Outer wall of a deck's corner socket, which holds two fence posts of 25 mm square tube. Datum: the point where the two pockets meet, x and y pointing outward.

- First pocket: x −29 to 0, y 0 to 26. Its post must be clamped against the wall at y 0 with a hand tool.
- Second pocket: x 0 to 26, y −29 to 0. Its post is held by a 6 mm pin along x, at y −14.5 and half height.
- Inner walls end at x −31 and y −31. A 2 mm divider closes both pockets toward the corner; its ends are welded to the inside of this wall at x 0 to 2 and at y 0 to 2. Socket height 35 mm.
- Deck outline: x 30 and y 30. Take at least 15 mm off the corner, which passes people and trees.
- A leaning load presses a post on the upper or lower half of this wall with about 1 kN.
- Outdoors; 1,200 a year.

One strip round both pockets needs no weld at the exposed corner. It is laser-cut from S235, 35 mm wide, and folded twice by 45 degrees, which cuts 21 mm off the corner.

The strip is 4 mm thick. Taken as a centre load on the 29 mm pocket, 1 kN gives 7.3 N·m on half the height, or about 155 MPa, and just under 200 MPa beside the pin's hole. At 2 mm it would be four times that, past yield. The 4 mm also fills the room between the pockets and the deck's outline, and gives an M5 thread five turns.

That thread is at x −8, on the flat and within the post's width. A short screw there pushes the post against the inner wall. The pin's hole is 7.5 mm. Both holes are drilled in a jig after welding, so that they line up with the finished socket.

CAD program (build123d, mm):

```python
"""Socket strap."""

from build123d import *

DECK_TUBE = (25, 35, 2)
POCKET, STRAP_T, WALL_T, CORNER_CUT = 26, 4, 2, 21
POCKET_L = 29  # along its panel: each post has 2 mm either way for what the frames draw in welding
NOTCH = POCKET_L + WALL_T
LOCK_X = -8
LOCK_SCREW = (5, 6)
PIN_HOLE = 7.5


def folded(line, t):
    """The section of sheet that is folded along this middle line, with an inner radius of one thickness."""
    with BuildSketch() as section:
        with BuildLine():
            FilletPolyline(*line, radius=1.5 * t)
        trace(line_width=t)
    return section.sketch


def socket_strap_line():
    out = POCKET + STRAP_T / 2
    cut = out - CORNER_CUT + 1
    return [(-NOTCH, out), (cut, out), (out, cut), (out, -NOTCH)]


def socket_strip(line, t):
    with BuildPart() as strip:
        extrude(folded(line, t), amount=DECK_TUBE[1] / 2, both=True)
    return strip.part


with BuildPart() as strap:
    add(socket_strip(socket_strap_line(), STRAP_T))
    with Locations(Location((POCKET, -POCKET_L / 2, 0), (0, 90, 0))):
        Cylinder(PIN_HOLE / 2, 3 * STRAP_T, mode=Mode.SUBTRACT)
    with Locations(Location((LOCK_X, POCKET, 0), (90, 0, 0))):
        Cylinder(LOCK_SCREW[0] / 2, 3 * STRAP_T, mode=Mode.SUBTRACT)

result = strap.part
```
